This is the fixed axle on which a double belt pulley turns, in the drive of a powered ankle. All positions are from the face of the carrier that holds its inner end, outward positive.

- Carrier: bore 10 mm, 10.5 mm long, open behind.
- Ball bearing 10 × 19 × 5 from 1.5 to 6.5 mm. It must come off by hand.
- Needle bearing for an 8 mm shaft from 17 to 27 mm, without an inner ring.
- Outer support: bore 8 mm from 31.1 to 38.5 mm, slid on last.

At the peak the needle bearing presses with 1.2 kN and the ball bearing with 0.5 kN, roughly square to each other. The pulley swings back and forth at up to 515 rpm. We build 20 axles a year, and weight matters because the wearer carries it.

The needles run on the axle itself, so its surface must be as hard as a bearing ring. 16MnCr5 is turned, case-hardened to 60 HRC and ground, and keeps a tough core.

The inner end is 10.03 mm and is pressed into the carrier up to a collar 12.5 mm across. The collar is 1.5 mm thick and so places the ball bearing. A plain 10 mm seat would miss the push fit: the bearing's bore is 9.992 to 10.000 mm, so it would sit up to 0.008 mm tight and not come off by hand. The seat is therefore ground to 9.980 to 9.990 mm, which leaves 0.002 to 0.020 mm of play; the program draws it at 9.985 mm. Beyond it the axle is 7.97 mm, which gives the needles their play and lets the outer support slide on.

Taken as a beam resting at both ends, the needle load gives 1.2 kN × 22 × 9.1 / 31.1 = 7.7 N m, or about 166 MPa with the 4 mm bore. That bore runs right through and saves about 5 g. A 0.5 mm fillet eases the step between the two diameters.

The part in OpenSCAD (millimetres):

```openscad
// Compound axle. Z points outward; the carrier's face, from which the brief measures, lies at z = 13.

$fn = 96;

PRESS = 0.03;  // interference of made pieces, at the diameter of AXLE_SEAT
RACE_PLAY = 0.03;
WHEEL_PLAY = 0.015;  // the ball bearing comes off by hand: its seat is ground to 9.980 to 9.990, and drawn at the middle
WEB_W = 2.5;
COVER_BOSS_W = 48.5;
STAY_W = COVER_BOSS_W;
WHEEL_BEARING = [10, 19, 5];
NEEDLE = [8, 12, 10];
WHEEL_BEARING_W = 14.5;
LEAD = 0.3;  // lead-in chamfers

AXLE_SEAT = 10;
AXLE_COLLAR_W = 13;

// A chamfered end of a shaft at z; way is the side on which the shaft lies.
function lead_in(r, z, way) =
    way > 0 ? [[r - LEAD, z], [r, z + LEAD]]
            : [[r, z - LEAD], [r - LEAD, z]];

// The hollow of radius f between a shaft of radius r and its shoulder at z.
function fillet(r, z, f) =
    [for (i = [0 : $fn / 4]) let (a = 270 - i * 360 / $fn) [r + f + f * cos(a), z + f + f * sin(a)]];

AXLE_STEP = WHEEL_BEARING_W + WHEEL_BEARING[2];
AXLE_SEAT_R = (AXLE_SEAT + PRESS) / 2;
BEARING_SEAT_R = (WHEEL_BEARING[0] - WHEEL_PLAY) / 2;
SHAFT_SUNK = 0.3;  // the axle is pressed in up to its collar, and its inner end stops SHAFT_SUNK short of the carrier's back
AXLE_COLLAR_R = 6.25;
AXLE_END = STAY_W + 2;
AXLE_HOLLOW = 4;
NEEDLE_RACE = (NEEDLE[0] - RACE_PLAY) / 2;
STEP_FILLET = 0.5;

AXLE_OUT = concat(
    lead_in(AXLE_SEAT_R, WEB_W + SHAFT_SUNK, 1),
    [
        [AXLE_SEAT_R, AXLE_COLLAR_W],
        [AXLE_COLLAR_R, AXLE_COLLAR_W],
        [AXLE_COLLAR_R, WHEEL_BEARING_W],
        [BEARING_SEAT_R, WHEEL_BEARING_W]
    ],
    lead_in(BEARING_SEAT_R, AXLE_STEP, -1),
    fillet(NEEDLE_RACE, AXLE_STEP, STEP_FILLET),
    lead_in(NEEDLE_RACE, AXLE_END, -1)
);
AXLE_IN = [
    [AXLE_HOLLOW / 2, AXLE_END],
    [AXLE_HOLLOW / 2, WEB_W + SHAFT_SUNK]
];

rotate_extrude()
    polygon(concat(AXLE_OUT, AXLE_IN));
```
